- Housing and air cylinder of a small two-jaw sprue gripper; 3,000 a year.
- Datum: centre of the shoulder that stands on the mounting. Y toward the jaw tips, X across the jaws.
- Mounting: 10.2 mm hole, 8.8 mm of stack, then a 5 mm high M10 × 1 nut at 6 N m.
- Air at 6 bar enters at the rear end by an M5 barb with a 6 mm stud on a 1 mm washer.
- Two pistons back to back along X at Y = 7.5: 8.45 mm across, with O-rings. At full stroke the ring grooves end 7.5 mm from the middle.
- Two levers, 4.7 mm thick, swing 22° on 2.5 mm m6 dowels, 10 long, at X = ±8, Y = 20. Their tails reach back to Y = 5.5, where the pistons push them outward.
- A spring, 3.8 mm across, presses the levers apart along Y = 24.9 and must not buckle.
- Each dowel carries about 70 N.

Housing, cylinder and mounting are one piece, so the only seals are the piston rings and the barb's washer. Aluminium 6061-T6 is milled from flat bar, and the M10 shank is turned.

The 8.5 mm bore runs right through a body 10 mm thick. That leaves 0.75 mm walls, which bear 0.6 × 4.25/0.75 = 3.4 MPa. The bore is true to size for 7.8 mm each side of the middle, just past the grooves' travel. Beyond that it opens on a 30° cone to 9 mm, so a ring entering from outside clears the lever slots. Air arrives through a 2 mm hole between the pistons.

The lever slots are 4.8 mm wide and leave 2.6 mm cheeks. Under 70 N the dowel presses on them with 70/(2 × 2.6 × 2.5) = 5.4 MPa. Its holes are 2.48 mm, for a press fit. Between the slots stands a 10.4 mm web, and a 4.1 mm hole through it keeps the spring straight. A 6 mm cross hole goes through the broad faces.

The model, in CadQuery:

```python
"""Gripper body."""

import math
import cadquery as cq

SHANK_D = 10
PORT_D = 5
PORT_DRILL = 4.2
DRILL_POINT = 118
BODY_W, BODY_T, BODY_L = 23, 10, 28.5
BODY_CROWN, BODY_CORNER = 1, 3
SHANK_L = 17
SHANK_CHAMFER = 0.7
PORT_TAPPED, PORT_DRILLED, INLET_D = 6.5, 9, 2  # the inlet is narrow, so that the rings stay clear of it
BORE_D, BORE_Y, ENTRY_D, ENTRY_CHAMFER = 8.5, 7.5, 9, 0.1  # the wider entries let the rings pass the lever slots untouched
SEALED_X, CONE_ANGLE = 7.8, 30  # a cone eases each ring into the sealed length
CONE_SLOPE = math.tan(math.radians(CONE_ANGLE))
ENTRY_X = SEALED_X + (ENTRY_D - BORE_D) / 2 / CONE_SLOPE
MOUNT_D, MOUNT_Y = 6, 15.7
PIVOT_X = 8
PIVOT_Y = 20
PIN_HOLE = 2.48
SLOT_W = 4.8
SAW_R, SAW_END_Y = 12.5, 20  # the slots' floors run out in the saw's arc
WEB_X, WEB_Y, WEB_CORNER = 5.2, 28.3, 1.5
SPRING_HOLE, SPRING_HOLE_Y = 4.1, 24.9  # the spring passes through the web, which keeps it straight, to a seat in each lever


def point_length(d):
    """Length of a twist drill's point."""
    return d / 2 / math.tan(math.radians(DRILL_POINT / 2))


def drilled(*steps):
    """Half section of a drilled hole along +y, from its (diameter, depth) steps; each step ends in the drill's point."""
    points = [(0, 0), (steps[0][0] / 2, 0)]
    for (d, depth), (next_d, _) in zip(steps, (*steps[1:], (0, 0))):
        points += [(d / 2, depth), (next_d / 2, depth + point_length(d - next_d))]
    return points


def turned(workplane, points):
    """Solid of revolution about the workplane's y axis from its half section (radius, y)."""
    return workplane.polyline(points).close().revolve(360, (0, 0, 0), (0, 1, 0))


def body_blank():
    side = BODY_L - BODY_CROWN
    return (
        cq.Workplane("XY", origin=(0, 0, -BODY_T / 2))
        .moveTo(-BODY_W / 2, side)
        .lineTo(-BODY_W / 2, 0)
        .lineTo(BODY_W / 2, 0)
        .lineTo(BODY_W / 2, side)
        .threePointArc((0, BODY_L), (-BODY_W / 2, side))
        .close()
        .extrude(BODY_T)
        .edges("|Z")
        .edges(">Y")
        .fillet(BODY_CORNER)
    )


# lever slots round the web
slots = (
    cq.Workplane("XY", origin=(0, 0, -SLOT_W / 2))
    .moveTo(0, WEB_Y)
    .lineTo(WEB_X - WEB_CORNER, WEB_Y)
    .tangentArcPoint((WEB_CORNER, -WEB_CORNER))
    .lineTo(WEB_X, SAW_END_Y)
    .tangentArcPoint((SAW_R, -SAW_R))
    .lineTo(WEB_X + SAW_R, SAW_END_Y + BODY_L)
    .lineTo(0, SAW_END_Y + BODY_L)
    .mirrorY()
    .extrude(SLOT_W)
)
part = body_blank().cut(slots)

# threaded shank and air inlet
r = SHANK_D / 2
shank_end = (0, -SHANK_L, 0)
shank = turned(
    cq.Workplane("XY", origin=shank_end),
    [(0, 0), (r - SHANK_CHAMFER, 0), (r, SHANK_CHAMFER), (r, SHANK_L), (0, SHANK_L)],
)
inlet = turned(
    cq.Workplane("XY", origin=shank_end),
    drilled((PORT_DRILL, PORT_DRILLED), (INLET_D, SHANK_L + BORE_Y)),
)
port = cq.Workplane("ZX", origin=shank_end).circle(PORT_D / 2).extrude(PORT_TAPPED)
part = part.union(shank).cut(inlet).cut(port)

# cylinder bore, right through, with an entry at each end
r, x = ENTRY_D / 2, BODY_W / 2
half = [(BORE_D / 2, SEALED_X), (r, ENTRY_X), (r, x - ENTRY_CHAMFER / CONE_SLOPE), (r + ENTRY_CHAMFER, x), (0, x)]
bore = turned(cq.Workplane("ZX", origin=(0, BORE_Y, 0)), [(a, -b) for a, b in half[::-1]] + half)
spring_hole = (
    cq.Workplane("YZ", origin=(-BODY_W / 2, SPRING_HOLE_Y, 0))
    .circle(SPRING_HOLE / 2)
    .extrude(BODY_W)
)
part = part.cut(bore).cut(spring_hole)

top = cq.Workplane("XY", origin=(0, 0, BODY_T / 2))
part = part.copyWorkplane(top).pushPoints([(0, MOUNT_Y)]).hole(MOUNT_D)
part = part.copyWorkplane(top).pushPoints([(PIVOT_X, PIVOT_Y), (-PIVOT_X, PIVOT_Y)]).hole(PIN_HOLE)

result = part
```
